A bench instrument has a handwheel on the outside of its cast aluminium column. The wheel's shaft passes through the column wall and needs a bearing there.

Positions are measured from the wall's outer face.
- The wall is about 25 mm thick, with a plain Ø22 mm hole right through.
- The steel shaft is Ø9.95 mm.
- A retaining clip on the shaft, Ø16 mm, has its near face 26.05 mm inside. It must run against the bearing, not the casting.
- The handwheel's back face lies 2 mm outside and must not rub on the wall.
- The shaft is turned by hand, often 200 turns at a time. A hand may push sideways on the wheel with 50 N, 14 mm outside the wall.
- Nobody will service this bearing.
- 120 a year are needed.

Slow turning under a light load, with no service, suits a plain bearing. I turn it from phosphor bronze, which runs well on steel when greased. It holds no oil of its own and nobody will add any later, so the bore must be coated with grease before the shaft goes in.

The bore is 10, giving the shaft 0.05 of play; pressing the bush in takes up a little of that. The body is Ø22.06 for a press fit in the Ø22 hole. Its inner end tapers to Ø21 over 1.5, so it starts straight.

It reaches 26 into the column, past the 25 wall, so the clip runs on bronze. Outside, a flange Ø28 x 1.8 stops the bush at the right depth and stands between wheel and wall, 0.2 short of the wheel.

The total length of 27.8 also carries the overhung push. With 50 N acting 26.1 from the bush's middle, the peak pressure is 50/(10 x 27.8) x (1 + 6 x 26.1/27.8) = 1.2 MPa, which is low for bronze.

The model, in OpenSCAD:

```openscad
// Shaft bush.

$fn = 96;

TIGHT = 0.02;  // a third of the body's press fit, which is 0.06 on the diameter

WORM_JOURNAL_D = 10;
BUSH_D = 22;
BUSH_L = 26;
BUSH_FLANGE_D = 28;
BUSH_FLANGE_T = 1.8;

// A closed [diameter, z] profile revolved about z.
module turn(points) {
    rotate_extrude()
        polygon([for (p = points) [p[0] / 2, p[1]]]);
}

turn([
    [WORM_JOURNAL_D, -BUSH_L],
    [BUSH_D - 1, -BUSH_L],
    [BUSH_D + 3 * TIGHT, 1.5 - BUSH_L],
    [BUSH_D + 3 * TIGHT, 0],
    [BUSH_FLANGE_D, 0],
    [BUSH_FLANGE_D, BUSH_FLANGE_T],
    [WORM_JOURNAL_D, BUSH_FLANGE_T]
]);
```
